Inside the foam boom of a small glider, something hard must take the pull of the clip that holds the tailplane on. Foam alone would tear.

- Two barbs, 12.4 mm apart and 2.3 mm wide, hook over its ends from below; their prongs stand 14 mm apart.
- The barbs' hooking faces are 1.3 mm above the foam floor on which the piece lies.
- Together they pull down with 5 N.
- The foam floor is 12.3 mm long between the prongs' slots and 2.55 mm wide. It has a central hole of 1.65 mm diameter, 2.3 mm deep.
- The fin's tab comes down to 1.35 mm above the floor.
- The worker must not be able to fit it wrongly without noticing.
- Quantity: 200,000 a year.

Stiffness matters here, so that the load reaches the whole floor and not just its ends. The piece is an injection-moulded ABS bar, 13.9 × 2.5 × 1.3 mm.

Each barb gets about 0.75 mm of bar to hook over. The 5 N spreads over some 29 mm² of foam, 0.17 MPa. The bar's ends bend down over that support, with about 8.8 N·mm at its middle: over 2.5 × 1.3² / 6 = 0.70 mm³ that is 12.5 MPa, well within ABS.

The lower end edges are chamfered by 0.5 mm so that the barbs spread and slide past. A peg underneath, 1.6 mm across and 2 mm long, centres the bar between the prongs. It also guards against errors: with the bar upside down the peg stands up and the fin will not seat. The mould parts at the flat top face.

CAD program (CadQuery, mm):

```python
"""Tail keeper."""

import math
import cadquery as cq

DRAFT = 1.5
PRONG_GAP = 14
KEEPER_W = 2.5
KEEPER_T = 1.3
PEG_D, PEG_L = 1.6, 2  # under the keeper: centres it between the prongs, and keeps the fin from seating if the keeper lies upside down
ON_TOP = (True, True, False)


def keeper_peg(d, length, tip_chamfer):
    """The peg, hanging from z = 0."""
    slope = math.tan(math.radians(DRAFT))
    tip_r = d / 2 - length * slope
    return (
        cq.Workplane("XZ")
        .polyline([
            (0, 0),
            (d / 2, 0),
            (tip_r + tip_chamfer * slope, -length + tip_chamfer),
            (tip_r - tip_chamfer, -length),
            (0, -length),
        ])
        .close()
        .revolve(360, (0, 0), (0, 1))
    )


def make_tail_keeper():
    return (
        cq.Workplane("XY")
        .box(PRONG_GAP - 0.1, KEEPER_W, KEEPER_T, centered=ON_TOP)
        .faces("<Z").edges("|Y").chamfer(0.5)  # lead-in for the barbs
        .union(keeper_peg(PEG_D, PEG_L, 0.3))
    )


result = make_tail_keeper()
```
